Behind the 316L disc that heats a wafer, one part must hold the ring heater and lead cooling air along the disc's back. Positions are x, y in mm from the disc's axis.

- Disc: a seat in its back, 130 mm in diameter and 1 mm deep, inside a skirt of 154 mm bore.
- Heater: 122 mm outside, 60 mm inside, 1,000 W, up to 400 °C. A clamp plate presses it from behind, with twelve M5 screws on a 138 mm circle.
- Cooling air: dry, 4 bar, through two 6.35 mm tubes of 4.55 mm bore that end in this part at (12.6, ±6.7).
- Argon: two 6.35 mm tubes go on to the disc at (0, 0) and (4.4, 13.6). A leaking joint must not let air into the argon.
- Thermocouple: M6 thread, 6 mm long, at (−4.4, −13.6).
- Thermostat: M4 stud, 6 mm long, at (−18, 0).

60 a year.

Heat must pass through this part into the disc, so it is brazed on over a broad face rather than screwed. It is 316L like the disc, so both grow alike and the joint isn't strained. It is turned, then milled.

A 129.8 mm spigot centres it in the disc's seat. The air channel is milled in the front and closed by the disc itself. It runs out to 45 mm radius, almost once round and back. At 5 × 5 mm it has 25 mm² against the tubes' 16 mm², so it doesn't choke them.

The argon tubes pass through 8.5 mm holes with an air gap of 1.1 mm all round. A flaw in the channel's braze then leaks into the room, not into the argon.

In the back, a nest 122.8 mm wide and 1.5 mm deep centres the heater with 0.4 mm a side. The threads for thermocouple and thermostat lie inside the heater's ring and are blind. The clamp screws' holes lie outside the spigot, clear of the braze.

CAD program (CadQuery, mm):

```python
"""Channel cover. Brazed behind the disc: the cooling air's channel in its front, the heater's nest in its back."""

from math import cos, radians, sin, sqrt
import cadquery as cq

EDGE = 0.5
SOCKET_DEPTH = 6
COVER_D = 148
COVER_T = 12
COVER_SEAT_D = 130
COVER_SPIGOT_H = 2.5
COVER_PLAY = 0.2
CHANNEL_R, CHANNEL_W, CHANNEL_DEPTH = 45, 5, 5
GAS_CLEAR = 8.5  # an air gap round each gas tube parts it from the channel's braze
NEST_D = 122.8
NEST_DEPTH = 1.5
CLAMP_CIRCLE = 138
TABS = 12
SENSOR_TAP = 7.5
DISC_CUTOUT_AT = (-18, 0)
STUD_TAP = 7
SMALL_SOCKET = 6.4
BUNDLE_R = 14.3
GAUGE_ANGLE = 72
COOLANT_ANGLE = 28
SENSOR_ANGLE = 252


def polar(r, angle):
    return r * cos(radians(angle)), r * sin(radians(angle))


def circle_of(d, count, start=0):
    return [polar(d / 2, start + 360 * k / count) for k in range(count)]


GAUGE_AT, SENSOR_AT = polar(BUNDLE_R, GAUGE_ANGLE), polar(BUNDLE_R, SENSOR_ANGLE)
COOLANT_AT = [polar(BUNDLE_R, a) for a in (COOLANT_ANGLE, -COOLANT_ANGLE)]


def holes(places, d, z, depth):
    """Holes from z, upward for a positive depth."""
    return cq.Workplane("XY", origin=(0, 0, z)).pushPoints(places).circle(d / 2).extrude(depth)


def channel(ports, radius, width, depth):
    """From one port out to a circle, round it, and back to the other port."""
    x, y = ports[0]
    half = width / 2
    inner, outer = radius - half, radius + half
    far = sqrt(radius**2 - y**2)
    near = sqrt(inner**2 - (y + half) ** 2)
    rim_x, rim_y = far * outer / radius, y * outer / radius
    return (
        cq.Workplane("XY", origin=(0, 0, COVER_T))
        .moveTo(x, y - half)
        .lineTo(far, y - half)
        .tangentArcPoint((rim_x, rim_y), relative=False)
        .threePointArc((-outer, 0), (rim_x, -rim_y))
        .tangentArcPoint((far, -y + half), relative=False)
        .lineTo(x, -y + half)
        .threePointArc((x - half, -y), (x, -y - half))
        .lineTo(near, -y - half)
        .threePointArc((-inner, 0), (near, y + half))
        .lineTo(x, y + half)
        .threePointArc((x - half, y), (x, y - half))
        .close()
        .extrude(-depth)
    )


spigot, shoulder = COVER_SEAT_D - COVER_PLAY, COVER_T - COVER_SPIGOT_H

result = (
    cq.Workplane("XY")
    .circle(COVER_D / 2)
    .extrude(shoulder)
    .edges("%CIRCLE")
    .chamfer(EDGE)
    .union(cq.Workplane("XY", origin=(0, 0, shoulder)).circle(spigot / 2).extrude(COVER_SPIGOT_H))
    .cut(cq.Workplane("XY").circle(NEST_D / 2).extrude(NEST_DEPTH))
    .cut(channel(COOLANT_AT, CHANNEL_R, CHANNEL_W, CHANNEL_DEPTH))
    .cut(holes(COOLANT_AT, SMALL_SOCKET, NEST_DEPTH, SOCKET_DEPTH))
    .cut(holes([(0, 0), GAUGE_AT], GAS_CLEAR, 0, COVER_T))
    .cut(holes([SENSOR_AT], 6, NEST_DEPTH, SENSOR_TAP))
    .cut(holes([DISC_CUTOUT_AT], 4, NEST_DEPTH, STUD_TAP))
    .cut(holes(circle_of(CLAMP_CIRCLE, TABS), 5, 0, shoulder))
)
```
